Copper fuse clips lose their grip as they age warm, so we want a part that keeps squeezing them. Each clip is a U of copper, and the middle of its outer back face is the datum. The jaws' outer faces are 17.3 mm apart. A slit 1.2 mm wide runs along the middle of each jaw, from 5.9 mm from the back face to the jaw's open end. The fuse cap's widest line lies 9.5 mm from the back face in one clip and 11 mm in the other; the same part must serve both. Press each jaw inwards with about 45 N, close to that line. Side walls stand 11.1 mm either side of the middle. The part is pushed on over the clip's back and must stay there unaided. Air is at 40 °C and the copper runs hotter. Two go in each product, 200,000 a year.

A U of round wire does this with no fastening. I use 1.8 mm wire in 301 stainless, bent on a wire former: it keeps its force when warm and needs no plating.

The wire is thicker than the 1.2 mm slit, so it rests on the slit's two edges and centres itself. Each leg has a knee 8.7 mm from the clip's back, just short of the nearer cap line, so one spring suits both clips. Beyond the knee the tips turn out by 15° to ride over the clip.

At 45 N the bending moment is 45 × 9.6 = 432 N mm. On 0.573 mm³ that is 750 MPa, and about 1,000 inside the corners, which have a 2.7 mm radius on the wire's middle line. Hard-drawn 301 carries this. The corners are bent further than they sit, which gives the preload. Overall width is 21.5 mm in the 22.2 available.

The part in CadQuery (millimetres):

```python
"""Clip spring."""

from math import cos, radians, sin, sqrt
import cadquery as cq

CAP_D = 14.3
COPPER = 1.5
JAW_SLOT = 1.2
WIRE_D, WIRE_R, WIRE_X, WIRE_LEG, WIRE_TIP = 1.8, 2.7, 10.1, 8.7, 2


def polar(length, angle, start=(0, 0)):
    return start[0] + length * cos(radians(angle)), start[1] + length * sin(radians(angle))


def clip_spring_path():
    """A U behind the clip, whose knees lie in the slits of the jaws."""
    knee = (CAP_D / 2 + COPPER + sqrt(WIRE_D**2 - JAW_SLOT**2) / 2, -WIRE_LEG)
    leg = [polar(WIRE_TIP, -75, knee), knee, (WIRE_X, WIRE_D / 2)]
    return leg + [(-x, y) for x, y in reversed(leg)]


path = cq.Wire.makePolygon([cq.Vector(x, y, 0) for x, y in clip_spring_path()]).fillet(WIRE_R)

result = (
    cq.Workplane(cq.Plane(path.startPoint(), normal=path.tangentAt(0)))
    .circle(WIRE_D / 2)
    .sweep(path)
)
```
